The stirrer of a culture vessel hangs from the lid on two ball bearings, which run in the culture's vapour or liquid without grease. This part carries them. Depths are from the lid's underside.

- Lid: a central boss, M18 x 1, 10 mm long
- Bearings: open, zirconia, 16 x 8 x 5 mm, with a 21 mm spacer between their outer rings. The stack starts 17 mm down; a 10 mm collar on the shaft turns just above it
- Inner rings, 10.6 mm across, turn at up to 1,600 rpm
- Magnets pull the shaft down with 30 N, which arrives at the lower outer ring
- Steam and rinse water must get in above the bearings and drain out through them
- Taken off with a hand tool for washing
- Space: 29 mm across, between falling drops of feed; an impeller starts 84 mm down
- Runs at up to 60 °C; autoclaved at 121 °C
- 600 a year

Both bearings should share one axis with the thread, so the holder is a sleeve of 316L, turned with thread and seat in one chucking. The seat is bored to its final size in that same chucking. Grinding it afterwards would set a new axis, and the square corner at the lip leaves a wheel no room to run out.

It is 22 mm across and 50 long. That leaves 2 mm of wall outside the M18 thread and 3 mm round the bearings.

The seat measures 15.99 mm, a press of 0.01 mm. Steel grows more than zirconia, and at 60 °C about 0.004 mm of that is lost (6 x 10⁻⁶ x 16 x 40), so the rings stay tight in use.

A lip 2 mm thick at the bottom takes the magnets' 30 N. Its bore of 14 mm holds only the outer ring, so the inner one turns freely and water drains past it.

A 5 mm hole crosses the sleeve 14 mm down, in the free space between thread and upper bearing. Steam and rinse water enter there, and a hook spanner finds its grip in the same hole.

The model, in CadQuery:

```python
"""Bearing holder."""

import cadquery as cq

BOSS_D = 18
BOSS_H = 10
HOLDER_D, HOLDER_L, HOLDER_ROOM, HOLDER_LIP, RINSE_D, RINSE_Z = 22, 50, 17, 2, 5, -14
RING_LAND = 14
BEARING_SEAT = 15.99


def tap_drill(d, pitch):
    return round((d - pitch) * 20) / 20


r, room, seat, lip = HOLDER_D / 2, tap_drill(BOSS_D, 1) / 2, BEARING_SEAT / 2, HOLDER_LIP - HOLDER_L
holder = (
    cq.Workplane("XZ")
    .polyline([
        (BOSS_D / 2, 0), (r, 0), (r, 1 - HOLDER_L), (r - 1, -HOLDER_L),
        (RING_LAND / 2, -HOLDER_L), (RING_LAND / 2, lip), (seat, lip),
        (seat, -HOLDER_ROOM), (room, 1 - HOLDER_ROOM), (room, -BOSS_H - 1), (BOSS_D / 2, -BOSS_H - 1),
    ])
    .close()
    .revolve(360, (0, 0, 0), (0, 1, 0))
)
rinse = cq.Workplane("YZ", origin=(0, 0, RINSE_Z)).circle(RINSE_D / 2).extrude(HOLDER_D, both=True)

result = holder.cut(rinse)
```
